- Carries the upper hinge of a footrest hanger that swings on a wheelchair's upright pins. Datum: the pin's axis at the bracket's seat, on which this part rests.
- Pin: 7.94 mm; it must turn and lift off freely.
- It is welded to a level steel tube of 22 mm, running fore and aft, axis 30.5 mm inboard and 3.5 mm above the seat. The tube ends 16 mm ahead of the pin, is straight for 29 mm, then bends downward. A 24 mm bumper head covers its end.
- The chair's 22 mm post stands 27 mm inboard and 2.8 mm behind; keep clear.
- Proof load: 1.65 kN forward pull from the tube, with about 500 N of weight on the seat. Daily load is 15 % of that.
- Outdoors, salt; powder coated after welding, 0.08 mm thick.
- Yearly need: 30,000.

This is a flat link from pin to tube, so it is pierced and blanked from 5 mm S355 and needs no bends. The hole is 8.5 mm, 8.34 mm after powder, which leaves 0.4 mm on the pin. The wall beside it is 3.75 mm, less than the thickness, so the hole is pierced first and the outline blanked after it; the other way round, the edge would bulge.

The finger is 16 mm wide and runs at 27° to the tube. That slant gives about 32 mm of straight edge along the tube's side for the weld. A small gusset carries the edge to 1.5 mm short of the tube's end, as near the pin as the bumper allows.

Where the gusset starts, the 1.65 kN pull acts 7.4 mm off the finger's middle: 57 MPa of bending plus 18 MPa of tension. The weight is harder on it and sets the thickness. At the weld's heel, 24 mm along the finger, a 3 mm plate yields at 355 × 26 / 24.5 = 380 N. The proof load's 500 N is about a third over that and would leave a small set; the daily 75 N would not. So 3 mm fails the proof load, and the plate is 5 mm thick. The weight then bends the heel to 500 × 24.5 / 73 = 168 MPa and the pull adds less than 100 MPa, against 355.

The model, in CadQuery:

```python
"""Upper plate."""

from math import cos, radians, sin
import cadquery as cq

TUBE_D = 22
PLATE_T = 5  # at 3 the proof load's weight bends the finger for good at the weld's heel
HINGE = (76, 30.5)
HINGE_HOLE = 8.5  # for the chair's 5/16 inch hinge pins, with room for the coat
UPPER_W, UPPER_ANGLE, UPPER_NOSE = 16, 27, 9.5
UPPER_HEEL, UPPER_GUSSET = 58.5, 5  # a gusset takes the weld up to the plug
TUBE_R = TUBE_D / 2


def turned(x, y, angle, origin=(0, 0)):
    """The point (x, y) of a frame that stands at origin, turned by angle."""
    c, s = cos(radians(angle)), sin(radians(angle))
    return origin[0] + x * c - y * s, origin[1] + x * s + y * c


def upper_edge(y, off):
    """Where the upper plate's edge at y is so far off the tube's plane."""
    return (off - HINGE[1] - y * cos(radians(UPPER_ANGLE))) / sin(radians(UPPER_ANGLE)), y


UPPER_OUTLINE = [(UPPER_NOSE, -UPPER_W / 2, 7.5), (UPPER_NOSE, UPPER_W / 2, 7.5), (*upper_edge(UPPER_W / 2, TUBE_R), 1.5),
                 (*turned(UPPER_HEEL - HINGE[0], TUBE_R - HINGE[1], -UPPER_ANGLE), 1.5), (*upper_edge(-UPPER_W / 2, TUBE_R + UPPER_GUSSET), 10)]


plate = (
    cq.Workplane("XY")
    .polyline([c[:2] for c in UPPER_OUTLINE])
    .close()
    .extrude(PLATE_T)
)
for x, y, radius in UPPER_OUTLINE:
    plate = plate.edges(cq.selectors.NearestToPointSelector((x, y, PLATE_T / 2))).fillet(radius)

plate = plate.cut(cq.Workplane("XY").circle(HINGE_HOLE / 2).extrude(PLATE_T))

result = plate
```
